- Job: carry the middle phase of a 500 A supply from the site's cable, behind a steel plate, to a bar in front of it, inside a switchgear cabinet.
- Datum: cabinet's middle (x), doors' face (y), floor (z).
- Front end: lies on the front face (y 200) of a 30 x 10 upright bar at x -12.5, with M10 bolts at z 1610 and 1640.
- Rear end: takes the lug of a 300 mm² cable that rises at y 415, with M10 bolts at z 1485 and 1515.
- Two insulators carry it: end faces at x 128, M8, y 260 and 415, z 1550.
- It passes the plate, at y 300, through a window from x 90 to 156 and z 1405 to 1645.
- The other phases' links, 30 mm high, run 60 mm below and above; their cables rise at y 355 and 475, in that order. Clearance 5.5 mm or more.
- Short circuit: 52.5 kA peak.
- Indoors; 400 a year.

Current sets the section. 500 A in 30 x 10 mm copper is 1.7 A/mm², and 2.6 A/mm² at the 11 mm bolt holes, where 190 mm² is left.

The link has to run across, then back, and also reach up at one end and down at the other. I cut both ends as tabs in the flat 10 mm plate, so a single bend of 12 mm inside radius finishes the shape.

The run is 30 mm high at a pitch of 60, which leaves 30 mm of air to each neighbour. The tail hangs 80 mm below the run's middle line and is also 30 mm from the next phase.

At the peak, neighbours push with 0.2 x 52.5² / 60 = 9.2 N/mm. The longest free run is about 200 mm, from the front insulator round the corner to the bar. Taken as straight, it sees 9.2 x 200² / 8 / 1460 = 32 MPa at the insulator's hole. The twist at the corner is still to be tested.

CAD program (CadQuery, mm):

```python
"""Supply link L2."""

import cadquery as cq

PLATE_T = 2  # doors, walls, shelves and mounting plates
CLEAR = {3: 3.4, 4: 4.5, 5: 5.5, 6: 6.6, 8: 9, 10: 11, 12: 13.5}  # clearance holes, ISO 273
FRAME_X = 295  # sheets and screw heads stay within the width
POST_W = 30
INNER_X = FRAME_X - POST_W
MULLION_X = 200  # its web
BAY_LEFT = -INNER_X + PLATE_T
BAY_RIGHT = MULLION_X - POST_W - PLATE_T
BAY_X = (BAY_LEFT + BAY_RIGHT) / 2
PHASE = 80
INSULATOR_H = 40
LINK_REACH = 35  # from a vertical bar to its joint on the horizontal bar
MAIN_X = BAY_X + LINK_REACH
MAIN_PLATE_Y = 250
BAR_W, BAR_T, BAR_R = 30, 10, 12  # risers and incoming bars
BAR_END = (15, 45)  # holes of bar end 30, DIN 43673
BAR_BACK = MAIN_PLATE_Y - INSULATOR_H
BAR_XS = [MAIN_X + k * PHASE for k in (-1, 0, 1)]
INCOMING_END = 1595
SUPPLY_X = BAY_RIGHT - INSULATOR_H - BAR_T / 2
SUPPLY_Y, SUPPLY_PITCH, SUPPLY_TAIL, SUPPLY_POST_Y = 415, 60, 80, 260
SUPPLY_YS = [SUPPLY_Y + k * SUPPLY_PITCH for k in (-1, 0, 1)]
SUPPLY_ZS = [INCOMING_END + BAR_W / 2 - k * SUPPLY_PITCH for k in (2, 1, 0)]

phase = 1

x, y, z, front = BAR_XS[phase], SUPPLY_YS[phase], SUPPLY_ZS[phase], BAR_BACK - 1.5 * BAR_T
half, m = BAR_W / 2, BAR_T / 2

# folded bar
link = (
    cq.Workplane("XY", origin=(0, 0, z - half))
    .polyline([
        (x - half, front - m),
        (SUPPLY_X + m, front - m),
        (SUPPLY_X + m, y + half),
        (SUPPLY_X - m, y + half),
        (SUPPLY_X - m, front + m),
        (x - half, front + m),
    ])
    .close()
    .extrude(BAR_W)
)
link = link.edges(cq.selectors.NearestToPointSelector((SUPPLY_X - m, front + m, z))).fillet(BAR_R)
link = link.edges(cq.selectors.NearestToPointSelector((SUPPLY_X + m, front - m, z))).fillet(BAR_R + BAR_T)

# bar ends, up to the incoming bar and down to the supply
upper = cq.Workplane("XY", origin=(x, front, z)).box(
    BAR_W, BAR_T, INCOMING_END + sum(BAR_END) - z, centered=(True, True, False)
)
tail = cq.Workplane("XY", origin=(SUPPLY_X, y, z - SUPPLY_TAIL)).box(
    BAR_T, BAR_W, SUPPLY_TAIL, centered=(True, True, False)
)
link = link.union(upper).union(tail)

upper_holes = (
    cq.Workplane("XZ", origin=(x, front, INCOMING_END))
    .pushPoints([(0, end) for end in BAR_END])
    .circle(CLEAR[10] / 2)
    .extrude(BAR_T, both=True)
)
# bar end 30, DIN 43673
tail_holes = (
    cq.Workplane("YZ", origin=(SUPPLY_X, y, z - SUPPLY_TAIL))
    .pushPoints([(0, end) for end in BAR_END])
    .circle(CLEAR[10] / 2)
    .extrude(BAR_T, both=True)
)
post_holes = (
    cq.Workplane("YZ", origin=(SUPPLY_X, 0, z))
    .pushPoints([(v, 0) for v in (SUPPLY_POST_Y, y)])
    .circle(CLEAR[8] / 2)
    .extrude(BAR_T, both=True)
)

result = link.cut(upper_holes).cut(tail_holes).cut(post_holes)
```
